- Rear half of an oil-filled gear case that drives tractor implements; it also carries the implement's weight. 25 a year.
- Datum: output shaft axis, x sideways, y up.
- Behind: a flat steel plate, 8 mm, with 13.5 mm holes at (±91, 66) and (±88, -2).
- Motor from behind at (0, 84): 110 mm pilot entering 3 mm, four M8 screws on a 130 mm circle put in from the front, 25 mm shaft with a 35 x 7 lip seal.
- Output bearing in the front face: 35 x 72 x 17, pressed on the shaft, so its outer ring must slide in by hand.
- Housing in front: 230 mm across, centred at (0, 36). M8 screws at (±63, 111), (±98, 36), (±69, -33); 8 mm dowels at (±82, 89).
- Loads: 140 N m at a gear of 126 mm pitch diameter; 186 N m of tilt from the implement.
- Oil inside, mud outside.

This plate fixes the gears' centre distance, so the motor's pilot bore and the bearing seat belong in one accurate part. I turn a 230 x 24 disc of 6061-T6 and mill the rest.

The bearing seat is 72 H7 and 17 deep. The gear force, 140 N m / 63 mm / cos 20° = 2.4 kN, stands still against the case, so a sliding outer ring is sound. A 1 mm chamfer leads it in, and a 62 mm relief keeps the shaft's end and the inner ring off the floor.

The motor's pilot enters a 3.5 mm recess from behind. Its screws sit in 15 mm counterbores, 10 deep, where sealing washers keep the oil in.

The tilt pulls 186 N m / 68 mm = 2.7 kN on the upper mounting screws. They thread straight into the plate, where 24 mm of thickness gives M12 ample length in aluminium.

CAD program (OpenSCAD, mm):

```openscad
// Gear plate. The origin is the middle of the disc's rear face, 36 mm above the output shaft's axis; y is up and z runs to the front.

$fn = 192;
eps = 0.01;

SIDES = [1, -1];
CLEAR_8 = 9;  // clearance hole
MOTOR_PILOT = 110;
MOTOR_PCD = 130;
GEAR_MODULE = 2;
PINION_TEETH = 21;
WHEEL_TEETH = 63;
PTO_Z = 269;
CASE_Z = 305;
CASE_D = 230;
PLATE_T = 24;
PTO_MOTOR_Z = PTO_Z + GEAR_MODULE * (PINION_TEETH + WHEEL_TEETH) / 2;
PTO_SPOT = [0, PTO_Z - CASE_Z];
PINION_SPOT = [0, PTO_MOTOR_Z - CASE_Z];
PTO_BEARING = [35, 72, 17];
MOTOR_SEAL = [35, 7];
CASE_SPOTS = [for (s = SIDES, p = [[63, 75], [98, 0], [69, -69]]) [s * p.x, p.y]];
MOUNT_SPOTS = [for (s = SIDES, p = [[91, 30], [88, -38]]) [s * p.x, p.y]];
DOWEL_SPOTS = [for (s = SIDES) [s * 82, 53]];

function polar(r, angle) = [r * cos(angle), r * sin(angle)];

function ring_of(pcd, count, start = 0) =
    [for (k = [0 : count - 1]) polar(pcd / 2, start + 360 * k / count)];

function moved(spots, by) = [for (p = spots) p + by];

MOTOR_SPOTS = ring_of(MOTOR_PCD, 4, 45);
PTO_MOTOR_SPOTS = moved(MOTOR_SPOTS, PINION_SPOT);
PILOT_DEPTH = 3.5;
BEARING_RELIEF = [62, 1.5];
MOTOR_SCREW_SINK = 10;
SEAT_BAND = 0.03;  // 72 H7 for a 6207: the outer rings slide in, the inner rings are pressed on the shaft
SEAT_LEAD_IN = 1;
BEARING_SEAT = PTO_BEARING[1] + SEAT_BAND / 2;

// Cutter from the rear face
module rear_bores(spots, d, depth) {
    for (p = spots)
        translate([p.x, p.y, -eps])
            cylinder(h = depth + eps, d = d);
}

// Cutter from the front face
module front_bores(spots, d, depth) {
    for (p = spots)
        translate([p.x, p.y, PLATE_T - depth])
            cylinder(h = depth + eps, d = d);
}

module through_holes(spots, d) {
    rear_bores(spots, d, PLATE_T + eps);
}

module disc() {
    rotate_extrude()
        polygon([
            [0, 0],
            [CASE_D / 2 - 1, 0],
            [CASE_D / 2, 1],
            [CASE_D / 2, PLATE_T - 1],
            [CASE_D / 2 - 1, PLATE_T],
            [0, PLATE_T]
        ]);
}

module seat_lead_in() {
    translate([PTO_SPOT.x, PTO_SPOT.y, PLATE_T - SEAT_LEAD_IN])
        cylinder(h = SEAT_LEAD_IN + eps,
                 r1 = BEARING_SEAT / 2,
                 r2 = BEARING_SEAT / 2 + SEAT_LEAD_IN + eps);
}

difference() {
    disc();

    // seats and holes
    front_bores([PTO_SPOT], BEARING_SEAT, PTO_BEARING[2]);
    seat_lead_in();
    front_bores([PTO_SPOT], BEARING_RELIEF[0], PTO_BEARING[2] + BEARING_RELIEF[1]);
    rear_bores([PINION_SPOT], MOTOR_PILOT, PILOT_DEPTH);
    through_holes([PINION_SPOT], 30);
    front_bores([PINION_SPOT], MOTOR_SEAL[0], MOTOR_SEAL[1]);
    through_holes(PTO_MOTOR_SPOTS, CLEAR_8);
    front_bores(PTO_MOTOR_SPOTS, 15, MOTOR_SCREW_SINK);
    through_holes(concat(CASE_SPOTS, DOWEL_SPOTS), 8);
    through_holes(MOUNT_SPOTS, 12);
}
```
